A wand is joined to a spray gun by hand, many times a season. We need the nut that draws them together.

The datum is the rear face of a collar on the gun's tube. The tube behind it is 17 mm in diameter; the collar is 20 mm in diameter and 4 mm long. The wand's fitting butts against the collar's front and has an M22 x 1.5 male thread from 4 to 15 mm, then a hexagon, 27 mm across flats, that starts at 18 mm. The joint seals on a 14 mm bore and carries 190 bar. The gun's shell ends 6 mm behind the datum.

A plastic hand grip, 36 mm outside, will be moulded round the nut. It laps 1.5 mm over both ends and must neither turn nor slip on it. Water and detergent are present. 50,000 a year.

Pressure pushes the joint apart with π/4 × 14² × 19 = 2.9 kN. The nut carries this from its thread to a floor behind the collar.

The floor is 4 mm thick with a 17.3 mm bore, which turns freely on the 17 mm tube. It bears on the collar over 79 mm², at 37 MPa. With the grip's 1.5 mm lip behind it, it still clears the gun's shell by 0.5 mm. In front, the nut ends at 16 mm and the grip's lip at 17.5 mm, 0.5 mm short of the fitting's hexagon.

The M22 x 1.5 thread is 12 mm long and takes the whole male thread. Between thread and floor, a relief 22.5 mm in diameter and 4 mm long gives the threading tool room to run out, and the collar lies in it. The wall there, out to 27 mm, sees 17 MPa.

The outside is a plain cylinder, 20 mm long, with a knurl specified from 2 to 18 mm ahead of its rear end to key the moulded grip. C360 brass bar, turned in two chuckings, suits the wet thread.

CAD program (CadQuery, mm):

```python
"""Coupling nut. z runs toward the wand from the nut's rear end, 4 mm behind the datum."""

import cadquery as cq

length = 20
recess_d, recess_start, recess_end = 22.5, 4, 8

recess = (
    cq.Workplane("XY", origin=(0, 0, recess_start))
    .circle(recess_d / 2)
    .extrude(recess_end - recess_start)
)

result = (
    cq.Workplane("XY")
    .circle(27 / 2)
    .extrude(length)
    .faces("|Z")
    .edges()
    .chamfer(0.5)
    .faces(">Z")
    .workplane(origin=(0, 0, length))
    .hole(17.3)
    .faces(">Z")
    .workplane(origin=(0, 0, length))
    .hole(22, 12)
    .cut(recess)
)
```
